- Insulating body of an RJ45 jack. Datum: jack's face, centre plane, board's top.
- Plug (IEC 60603-7), latch down: mouth 11.9 x 6.8, floor at 3.9; latch slots 6.3 and 4.06 wide; catch ends 2.4 behind the face, stops at 8.5. Pull 50 N.
- Shield around it: inside 17.4 wide, 13.2 high, from 0.2 to 27.8 behind the face. Its spring fingers, 1.8 wide, dip inward at the front: on top 5.1 either side, on the sides at height 6.5. Two tabs, 2.8 wide at height 6.2, fold in beside the mouth and reach 5.9 behind the face.
- Board: edge 2.9 behind the face; 2.5 mm holes 9.5 behind the face, 5.7 either side. Lead-free soldering.
- Contact insert, from the rear: 11.94 wide, 7 long, front at 13; side grooves 0.4 deep, 1.66 high, centred at height 4.6. It stands from 0.6 to 7 high. It must latch. A magnetics module is soldered behind it and goes in with it: 11 wide, up to 12.3 high, from 20 to 27.4 behind the face.
- Eight contacts, 0.45 wide at 1.02 pitch, loop up to 12.1. Their tips press down with 0.5 N and need a stop at height 11.15, from 4.2 to 4.9 behind the face.
- Lamps 4 x 1.8 x 3 at 7.75 either side, height 9.9. Their leads run back at heights 8.9 and 10.9, and turn down to the board 14 and 16.5 behind the face.
- 400,000 a year.

Every recess can be drawn to the front, the rear or below, so the piece is injection moulded with two halves and two slides, with 0.5° of draft on the main walls. PPS with 40% glass stands the soldering heat.

The front slide forms the plug's cavity, the lamp seats and the recesses for the shield's fingers. The latch drops into an opening in the underside, behind two shoulders. Each carries 25 N over a root of about 2.15 x 2.3 mm, or 5 MPa.

The rear slide forms the insert's pocket, with a rail on each 1 mm arm, and a comb of eight 0.55 mm slots. The comb's ledge stops the tips at 11.15 mm. The comb is only 1.1 mm long, so its thin ribs fill. Two hooks on the arms snap behind the insert.

Two 2.3 mm posts locate the housing in the board. A front sole and two rear feet hold the rest 0.3 mm up, clear of solder and flux.

The model, in FreeCAD:

```python
"""Jack housing."""

import FreeCAD as App
import Part
from FreeCAD import Vector
from math import radians, tan

JACK_L, JACK_W, JACK_H = 28, 17.8, 13.4
MOUTH_W, MOUTH_H, MOUTH_TOP, LEAD_IN = 11.9, 6.8, 10.7, 0.4
LATCH_W, LATCH_H, LEVER_W, LEVER_H = 6.3, 1.6, 4.06, 1.3
CATCH_X, STOP_X, NOSE_X, STOP_H = 2.4, 8.5, 11, 1.3
MOUTH_LOW = MOUTH_TOP - MOUTH_H
LATCH_LOW = MOUTH_LOW - LATCH_H
LEVER_LOW = LATCH_LOW - LEVER_H
SHIELD_T = 0.2
SHIELD_PLAY = 0.05
SLIT = 0.45
FINGER_W = 1.8
FINGER_Y = 5.1
FINGER_Z = 6.5
FRAME_W = 13.1
GROUND_TAB_W = 2.8
GROUND_TAB_L = 5.5
GROUND_TAB_Z = 6.2
WALL, DRAFT, STANDOFF = 1, 0.5, 0.3
STEP_X, ROOF_END, REAR_W, ARM_H = 13, 16.5, 14, 7.5
CHANNEL_W, CHANNEL_LOW, ROOF_LOW = 8.4, 8.3, 12.35
COMB_X, COMB_SLOT, LEDGE_END, LEDGE_Z = (4.1, 5.2), 0.55, 5.1, 11.15
RAIL_Z, RAIL_H, RAIL_W, HOOK_L, HOOK_H, HOOK_W = 4.6, 1.6, 0.4, 1.8, 2.4, 0.35
RELIEF_L, RELIEF_H = 3.4, 0.5  # room for the fingers' tips
POST_X = 9.5
POST_Y = 5.7
POST_D = 2.3
POST_L = 2.6
POST_CHAMFER = 0.4
SOLE_END, FOOT_X, FOOT_L, FOOT_W = 4, 24, 2, 0.8
CORING_X, CORING_L, CORING_W, CORING_R = 4, 5, 3, 0.5
CONTACT_PITCH = 1.02
CONTACT_Y = {way: (4.5 - way) * CONTACT_PITCH for way in range(1, 9)}  # IEC 60603-7: 1 on the left, looking into the mouth with the latch down
CARRIER_L = 7
CARRIER_PLAY = 0.03
LAMP_L, LAMP_W, LAMP_H, LAMP_Y, LAMP_Z = 4, 1.8, 3, 7.75, 9.9
LAMP_LEAD_PITCH = 2

TO_REAR = App.Rotation(Vector(1, 1, 1), 120)  # x, y, z become Y, Z, X
TO_FRONT = App.Rotation(Vector(0, 1, 0), -90)  # x, y, z become Z, Y, -X


def oblong(x0, x1, y0, y1, z0, z1):
    return Part.makeBox(x1 - x0, y1 - y0, z1 - z0, Vector(x0, y0, z0))


def drafted(x0, x1, y0, y1, length, origin=Vector(), rotation=App.Rotation()):
    """A block that narrows along its own z by the draft."""
    inset = length * tan(radians(DRAFT))
    block = Part.makeWedge(x0, 0, -y1, inset - y1, x0 + inset,
                           x1, length, -y0, -y0 - inset, x1 - inset)
    block.Placement = App.Placement(origin, rotation * App.Rotation(Vector(1, 0, 0), 90))
    return block


def upright(points, y, width):
    """A plate with its outline in x and z, centred on y."""
    corners = [Vector(x, y - width / 2, z) for x, z in points]
    return Part.Face(Part.makePolygon(corners + corners[:1])).extrude(Vector(0, width, 0))


POSTS = [(POST_X, side * POST_Y) for side in (-1, 1)]
HOUSING_INSET = SHIELD_T + SHIELD_PLAY
HOUSING_H, HOUSING_END = JACK_H - HOUSING_INSET, JACK_L - HOUSING_INSET
POCKET_Y, CARRIER_END = REAR_W / 2 - WALL, STEP_X + CARRIER_L


def housing_body():
    """The block round the plug, a hood over the contacts, and two arms that reach the shield's back."""
    front, rear = JACK_W / 2 - HOUSING_INSET, REAR_W / 2
    blocks = [
        drafted(HOUSING_INSET, end, -half, half, top - STANDOFF, Vector(0, 0, STANDOFF))
        for half, end, top in ((front, STEP_X, HOUSING_H), (rear, ROOF_END, HOUSING_H), (rear, HOUSING_END, ARM_H))
    ]
    return blocks[0].multiFuse(blocks[1:])


def housing_front_room():
    """All that opens to the front: plug cavity, latch slots, lamp seats, room for the shield's tabs and fingers."""
    grow, mouth = STOP_X * tan(radians(DRAFT)), HOUSING_INSET + LEAD_IN  # true size at the plug's stops
    cavity = drafted(-MOUTH_W / 2 - grow, MOUTH_W / 2 + grow, MOUTH_LOW - grow, MOUTH_TOP + grow, NOSE_X, rotation=TO_REAR)
    cavity = cavity.cut(  # the plug's stops
        oblong(STOP_X, STOP_X + NOSE_X, -JACK_W / 2, JACK_W / 2, MOUTH_LOW - STOP_H, MOUTH_LOW + STOP_H)
    )
    parts = []
    for width, low, top, depth in ((LATCH_W, LATCH_LOW, MOUTH_LOW + STOP_H, NOSE_X), (LEVER_W, LEVER_LOW - SHIELD_T, LATCH_LOW, CATCH_X),
                                   (FRAME_W, GROUND_TAB_Z - GROUND_TAB_W / 2 - 0.1, GROUND_TAB_Z + GROUND_TAB_W / 2 + 0.1, GROUND_TAB_L + 1)):
        parts.append(oblong(0, depth, -width / 2, width / 2, low, top))
    for width, low, top in ((MOUTH_W, MOUTH_LOW - grow, MOUTH_TOP + grow), (LATCH_W, LATCH_LOW, MOUTH_LOW)):  # lead-ins on floor, roof and catches
        parts.append(upright([(0, low - mouth), (mouth + 0.1, low + 0.1), (mouth + 0.1, top - 0.1), (0, top + mouth)], 0, width))
    for width, height, depth in ((LAMP_W + 0.1, LAMP_H + 0.2, HOUSING_INSET + LAMP_L + 0.05), (WALL, LAMP_LEAD_PITCH + 0.8, STEP_X)):  # lamp seats and lead grooves
        half = (JACK_W - 2 * LAMP_Y + width) / 2
        for y in (-JACK_W / 2, JACK_W / 2):
            parts.append(drafted(y - half, y + half, LAMP_Z - height / 2, LAMP_Z + height / 2, depth, rotation=TO_REAR))
    half = FINGER_W / 2 + SLIT
    for side in (-1, 1):
        y = side * FINGER_Y
        parts.append(oblong(0, RELIEF_L, y - half, y + half, HOUSING_H - RELIEF_H, HOUSING_H + RELIEF_H))
        y = side * (JACK_W / 2 - HOUSING_INSET)
        parts.append(oblong(0, RELIEF_L, y - RELIEF_H, y + RELIEF_H, FINGER_Z - half, FINGER_Z + half))
    return cavity.multiFuse(parts)


def pocket(low, top):
    """Between the arms, with a rail on each."""
    length = JACK_L - STEP_X
    grow = length * tan(radians(DRAFT))  # the pocket widens to the rear
    room = drafted(low - grow, top + grow, -POCKET_Y - grow, POCKET_Y + grow, length, Vector(JACK_L, 0, 0), TO_FRONT)
    for y in (-POCKET_Y, POCKET_Y):
        room = room.cut(
            drafted(y - RAIL_W, y + RAIL_W, RAIL_Z - RAIL_H / 2, RAIL_Z + RAIL_H / 2, length, Vector(STEP_X, 0, 0), TO_REAR)
        )
    return room


def housing_rear_room():
    """All that opens to the rear: the insert's pocket, the contacts' channel, and the comb with the ledge for their tips."""
    roof = ROOF_LOW + (STEP_X - COMB_X[1]) * tan(radians(DRAFT))
    parts = [drafted(CHANNEL_LOW, roof, -CHANNEL_W / 2, CHANNEL_W / 2, STEP_X - COMB_X[1], Vector(STEP_X, 0, 0), TO_FRONT)]
    for y in CONTACT_Y.values():
        parts.append(upright(
            [(COMB_X[0], LEDGE_Z), (LEDGE_END - 0.1, LEDGE_Z), (LEDGE_END, LEDGE_Z - 0.1), (LEDGE_END, CHANNEL_LOW + 1),
             (COMB_X[1], CHANNEL_LOW + 1), (COMB_X[1], ROOF_LOW), (COMB_X[0], ROOF_LOW)],
            y, COMB_SLOT))
    return pocket(HOOK_H, roof).multiFuse(parts)


def coring_outline(y, z, inset):
    """A rectangle with round corners."""
    dx, dy = CORING_L / 2 - CORING_R, CORING_W / 2 - CORING_R
    arcs = [
        Part.makeCircle(CORING_R - inset, Vector(CORING_X + sx * dx, y + sy * dy, z), Vector(0, 0, 1), start, start + 90)
        for sx, sy, start in ((1, 1, 0), (-1, 1, 90), (-1, -1, 180), (1, -1, 270))
    ]
    edges = []
    for arc, following in zip(arcs, arcs[1:] + arcs[:1]):
        edges += [arc, Part.makeLine(arc.Vertexes[-1].Point, following.Vertexes[0].Point)]
    return Part.Wire(edges)


def housing_under_room():
    """All that opens downward: the room behind the catch, corings, and the gap between the arms with the hooks that latch the insert."""
    wall, hook = POCKET_Y + 0.05, CARRIER_END + 0.05
    half = [(STEP_X, POCKET_Y), (hook, wall), (hook, wall - CARRIER_PLAY - HOOK_W), (hook + HOOK_L, wall), (JACK_L, wall)]
    height = MOUTH_LOW - WALL
    corings = [
        Part.makeLoft([coring_outline(y, 0, 0), coring_outline(y, height, height * tan(radians(DRAFT)))], True, True)
        for _, y in POSTS
    ]
    corners = [Vector(x, -y, 0) for x, y in half] + [Vector(x, y, 0) for x, y in half[::-1]]
    gap = Part.Face(Part.makePolygon(corners + corners[:1])).extrude(Vector(0, 0, HOOK_H))
    return oblong(CATCH_X, NOSE_X, -LATCH_W / 2, LATCH_W / 2, 0, LATCH_LOW).multiFuse(corings + [gap])


# it stands on a sole and two feet, clear of the solder's heat and flux
stands = [oblong(HOUSING_INSET, SOLE_END, HOUSING_INSET - JACK_W / 2, JACK_W / 2 - HOUSING_INSET, 0, STANDOFF)]
for side in (-1, 1):
    y = side * (REAR_W - WALL) / 2
    stands.append(oblong(FOOT_X - FOOT_L / 2, FOOT_X + FOOT_L / 2, y - FOOT_W / 2, y + FOOT_W / 2, 0, STANDOFF))
housing = housing_body().multiFuse(stands)
for room in (housing_front_room(), housing_rear_room(), housing_under_room()):
    housing = housing.cut(room)
posts = []
for x, y in POSTS:
    posts.append(Part.makeCone(POST_D / 2 - POST_CHAMFER, POST_D / 2, POST_CHAMFER, Vector(x, y, -POST_L)))
    posts.append(Part.makeCylinder(POST_D / 2, POST_L + STANDOFF - POST_CHAMFER, Vector(x, y, POST_CHAMFER - POST_L)))
housing = housing.multiFuse(posts).removeSplitter()

result = housing
Part.show(result)
```
